- Joins a servo motor to the strain wave reducer above it, in a robot's shoulder. Both must share one axis within 0.02 mm.
- Datum: joint axis at the housing's ledge, z up; mm.
- Housing: bore 110.05; ledge at z 0, open inside 84.
- Reducer: face at z 11. Its rigid ring is 110 across, with a register 88 H7, 2 deep. Inside 85.1 lies a thin diaphragm, underside at z 13, that warps by 0.2 and must stay free.
- Twelve M4 on a circle of 100, first at 15°, pass from the reducer into the ledge. Two M3 threads in the ring, on the same circle at 0° and 180°, hold the unit together before fitting.
- Motor: face at z −2, pilot 50, four M5 on 70 at 45°, 80 over its corners.
- Grease above must not reach the motor; O-rings are 1.5 thick. The motor's shaft has its own oil seal, and the reducer's face holds its own O-ring, 90 inside, against the flange.
- 137 N m passes through the joint at an emergency stop. 3,000 yearly.

The 0.02 mm decides how this is made. I turn it from 6061-T6 hollow bar, and cut the spigot for the reducer's register and the motor's pilot bore in one chucking.

That alone doesn't hold the 0.02 mm. An 88 H7 register may be 0.035 mm over size, so the spigot can sit (0.035 + 0.01) / 2 = 0.0225 mm off the axis, and the motor's pilot adds its own play. I therefore have each unit clocked on the bench: with the wave generator still out and the M5 and M3 screws only lightly set, an indicator on the motor's shaft sweeps the outside of the reducer's ring, and the screws are tightened once it swings by no more than 0.04 mm in a full turn, which is 0.02 mm off axis. Tightening can shift the parts, so a second sweep with all six screws tight must stay within the same 0.04 mm; if it doesn't, they are loosened and the unit is set again.

The spigot is a narrow rim, 87.99 mm outside and 85.2 mm inside. Within it the face is relieved to z = 9.5, which leaves 3.5 mm under the diaphragm; only the rigid ring is clamped. The outside is 109.8 mm, so the reducer's own ring finds the housing bore and the flange doesn't fight it.

The motor sits on an 80 mm boss that stands 2 mm below the ledge, inside the 84 mm opening. That makes the metal at the M5 holes 11.5 mm thick, and they stay blind under the grease. A face groove round the pilot takes the O-ring. The two M3 heads are sunk 4 mm from below, clear of the ledge.

The part in FreeCAD (millimetres):

```python
"""Motor flange."""

import math
import FreeCAD as App
import Part
from FreeCAD import Vector

PITCH = {3: 0.5, 4: 0.7, 5: 0.8, 8: 1.25}  # ISO metric coarse
CLEAR = {3: 3.4, 4: 4.5, 5: 5.5, 8: 9}  # ISO 273 medium
LEAD_IN = 0.5


def bolt_circle(diameter, count, start=0, z=0):
    angles = [math.radians(start + 360 * k / count) for k in range(count)]
    return [Vector(diameter / 2 * math.cos(a), diameter / 2 * math.sin(a), z) for a in angles]


def slope(degrees):
    return math.tan(math.radians(degrees))


# 400 W, 60 mm frame
SERVO_CORNER, SERVO_PILOT, SERVO_CIRCLE, SERVO_SCREW, SERVO_SCREWS = 80, 50, 70, 5, 4
# hat type, size 25
GEAR_OD, GEAR_SPLINE_D, GEAR_RING_CIRCLE, GEAR_SCREW, GEAR_GAP = 110, 85, 100, 4, 13
RING_SCREWS = 12
RING_START = 15
CORD = 1.5
GROOVE_W = 2
GROOVE_H = 1.15
SHOULDER_MOTOR_SEAL = 54
REGISTER_D, REGISTER_H, FLANGE_SCREWS = 88, 2, bolt_circle(GEAR_RING_CIRCLE, 2)  # the H7 register and two M3 holes in the rigid ring of the shoulder reducer
HAT_RELIEF = 1.5
SHOULDER_RELIEF_D = GEAR_SPLINE_D + 0.2
FLANGE_T = 11
# The spigot can sit 0.0225 off axis in the H7 register, so each unit is clocked on the bench to 0.02
FLANGE_D, SPIGOT_D, SPIGOT_H, FLANGE_SINK = GEAR_OD - 0.2, REGISTER_D - 0.01, REGISTER_H - 0.5, 4
FLANGE_FACE = FLANGE_T - GEAR_GAP  # the motor's face: on a boss under the flange, which keeps its screws' holes blind
MOTOR_HOLE_DEPTH = 8.2


def turned(*profile):
    """A solid of revolution about z, from (radius, z) corners."""
    points = [Vector(r, 0, z) for r, z in profile]
    face = Part.Face(Part.makePolygon(points + points[:1]))
    return face.revolve(Vector(0, 0, 0), Vector(0, 0, 1), 360)


def through_holes(points, d):
    return [Part.makeCylinder(d / 2, FLANGE_T + 2, p - Vector(0, 0, 1)) for p in points]


def tapped_holes(points, d, depth):
    """Blind holes, upwards from the points, that end in the drill's point."""
    r, core = d / 2, (d - PITCH[d]) / 2
    deep = depth + 1.6 * PITCH[d]  # how deep the drill's full diameter goes
    cutter = turned((0, -0.01), (r, -0.01), (r, depth), (core, depth), (core, deep), (0, deep + core * slope(20)))
    return [cutter.translated(p) for p in points]


def motor_flange_outside():
    """From the spigot's end to the motor's face."""
    r, s, t, boss, c = FLANGE_D / 2, SPIGOT_D / 2, FLANGE_T, SERVO_CORNER / 2, LEAD_IN
    return [(s - 0.3, t + SPIGOT_H), (s, t + SPIGOT_H - 0.3), (s, t), (r - c, t), (r, t - c), (r, 2 * c), (r - 2 * c, 0), (boss, 0), (boss, FLANGE_FACE)]


def motor_flange_inside():
    """From the spigot's end, through the relief under the diaphragm, to the motor's face."""
    relief, floor, bore, c = SHOULDER_RELIEF_D / 2, FLANGE_T - HAT_RELIEF, SERVO_PILOT / 2, LEAD_IN
    return [(relief, FLANGE_T + SPIGOT_H), (relief, floor), (bore + c, floor), (bore, floor - c), (bore, FLANGE_FACE + c), (bore + c, FLANGE_FACE)]


def seal_groove(bore, face):
    middle = (bore + CORD) / 2
    base = Vector(0, 0, face)
    outer = Part.makeCylinder(middle + GROOVE_W / 2, GROOVE_H, base)
    return outer.cut(Part.makeCylinder(middle - GROOVE_W / 2, GROOVE_H, base))


flange = turned(*motor_flange_outside()[::-1], *motor_flange_inside())
flange = flange.cut(seal_groove(SHOULDER_MOTOR_SEAL, FLANGE_FACE))

sinks = [Part.makeCylinder(6 / 2, FLANGE_SINK + 1, p - Vector(0, 0, 1)) for p in FLANGE_SCREWS]
flange = flange.cut(sinks)

reducer = through_holes(bolt_circle(GEAR_RING_CIRCLE, RING_SCREWS, RING_START), CLEAR[GEAR_SCREW])
motor = tapped_holes(bolt_circle(SERVO_CIRCLE, SERVO_SCREWS, 45, FLANGE_FACE), SERVO_SCREW, MOTOR_HOLE_DEPTH)
flange_screw = through_holes(FLANGE_SCREWS, CLEAR[3])
flange = flange.cut(reducer + motor + flange_screw)

result = flange
Part.show(result)
```
